Between two links of a robot arm runs an open groove through which the joint's screws are tightened. A stretched rubber ring closes it and needs something to lie on.

- Datum: the face of the first link's lip, z = 0, 150 mm across.
- The groove is open from z = 0 to 7 mm.
- The second link has a land 146 mm across from z = 7 to 9, then a shoulder of 150 mm.
- The rubber ring is 1.2 mm thick when fitted, and must end flush with the 150 mm surface.
- The lip may turn against the land at 120 °/s, a full turn each way.
- For service the part must move aside over the lip, with the arm still assembled. From the lip's face 150 mm runs on for about 9 mm, away from the groove. Behind the shoulder a side port of the second link can stand in the way.
- 0 to 50 °C, no lubrication; 4,500 a year.

The land and the rubber leave a thin sleeve: 146 mm inside and 0.8 mm thick, so that 73 + 0.8 + 1.2 mm comes flush at 75 mm radius.

PTFE suits it because the turning lip may rub it dry without scoring the aluminium, and because it bends easily at this thickness. It is turned and parted off from tube.

The ring is 8.5 mm wide. It rests on the 2 mm land, bridges the groove and stops 0.5 mm short of the lip, so the moving side normally runs free of it.

A closed ring of 146 mm could not pass the 150 mm lip. I cut a 3 mm slit through it, so it springs open, slides over the lip and bares the screw heads. Its 8.5 mm just find room on the 9 mm there. The rubber ring holds it closed in use.

CAD program (CadQuery, mm):

```python
"""Large slide ring. Slit, so that it opens and slides over the lip to bare the seam screws; z = 0 is its edge beside the lip, 0.5 mm from the lip's face"""

import cadquery as cq

r = 75  # barrel and side port
# Seam: a lip with keyholes, a groove for the screw heads and an open spanner, and a land for the rings
lip = 5
groove = 7
land = 2

WALL = 3.5
SEAM_RING, SLIDE_RING, RING_GAP, RING_SLIT = 1.2, 0.8, 0.5, 3

seam_top = lip + groove + land
land_r = r - SEAM_RING - SLIDE_RING
inside_r = r - WALL

ring = (
    cq.Workplane("XY")
    .circle(land_r + SLIDE_RING)
    .circle(land_r)
    .extrude(groove + land - RING_GAP)
)
slit = (
    cq.Workplane("XY")
    .box(r - inside_r, RING_SLIT, seam_top, centered=(False, True, False))
    .translate((inside_r, 0, 0))
)

result = ring.cut(slit)
```
